A 1U power shelf hangs from the two front posts of a 19-inch rack by one of these on each side: 6,000 a year. Take the front edge of the shelf's side, at mid-height, as datum.

- The body is 437 mm wide and the posts are 450 mm apart, so 6.5 mm a side is free for this part and its screw heads, which are 2.2 mm high.
- Post holes lie 14.05 mm outboard of the body's side, at mid-height and 15.875 mm above and below. Screws are M6.
- Overall width over both sides is 482.6 mm; height within 1U, 43.7 mm at most.
- M4 threads in the body's side: 11.5 mm back at mid-height, and 40 mm back, 7 mm above and below.
- Each side carries 30 N and a moment of 3.05 Nm from the overhanging shelf.

The moment sets the thickness. Between the outer post screws it becomes 3.05 Nm / 31.75 mm = 96 N, acting about 11.8 mm from the leg. In 2.28 mm steel, half the ear's height then sees some 60 MPa, well under the yield of DC01. With the screw heads the leg takes 4.5 of the 6.5 mm free at the post.

The ear is an angle: a 22.8 mm face to the post and a 49 mm leg along the body, 43.6 mm high. The three leg screws spread the moment over 28.5 mm of length.

Three slots, 10.8 x 6.4 mm, let the M6 screws find the post holes sideways. The outer two also have a round lobe towards the middle.

Everything is symmetrical about mid-height, so the same piece turned over fits the other side. One progressive die makes all 6,000; tumbling takes off the burrs and zinc protects the steel.

The part in CadQuery (millimetres):

```python
"""Ear."""

import cadquery as cq

WIDTH = 437
PANEL_W, EAR_H, EAR_LEG, EAR_T, EAR_R = 482.6, 43.6, 49, 2.28, 1.5
EAR_W = (PANEL_W - WIDTH) / 2
SLOT_L, SLOT_W, SLOT_X, LOBE_BLEND = 10.8, 6.4, 15.1, 2
RACK_PITCH, LOBE_PITCH = 31.75, 25.4
EAR_HOLES = [(11.5, 0), (40, -7), (40, 7)]  # y, z
M4_CLEAR = 4.5


def angle(along_x, along_y, t, height):
    """L section by its outside sizes, its heel at the origin."""
    return (
        cq.Workplane("XY")
        .polyline([(0, 0), (along_x, 0), (along_x, t), (t, t), (t, along_y), (0, along_y)])
        .close()
        .extrude(height / 2, both=True)
        .edges("|Z and <X and <Y")
        .fillet(2 * t)
        .edges("|Z")
        .edges(cq.selectors.NearestToPointSelector((t, t, 0)))
        .fillet(t)
    )


ear = (
    angle(EAR_W, EAR_LEG, EAR_T, EAR_H)
    .edges("(|Y and >X) or (|X and >Y)")
    .fillet(EAR_R)
)

# slots, drawn with x along the height
slot_plane = cq.Workplane("ZX", origin=(SLOT_X, 0, 0))
middle_slot = slot_plane.slot2D(SLOT_L, SLOT_W, 90).extrude(EAR_T)
lobe = slot_plane.center(LOBE_PITCH / 2, 0).circle(SLOT_W / 2).extrude(EAR_T)
lobed_slot = (
    slot_plane.center(RACK_PITCH / 2, 0)
    .slot2D(SLOT_L, SLOT_W, 90)
    .extrude(EAR_T)
    .union(lobe)
    .edges("|Y")
    .edges("<Z")
    .fillet(LOBE_BLEND)
)

holes = cq.Workplane("YZ").pushPoints(EAR_HOLES).circle(M4_CLEAR / 2).extrude(EAR_T)

result = (
    ear.cut(middle_slot)
    .cut(lobed_slot)
    .cut(lobed_slot.mirror("XY"))
    .cut(holes)
)
```
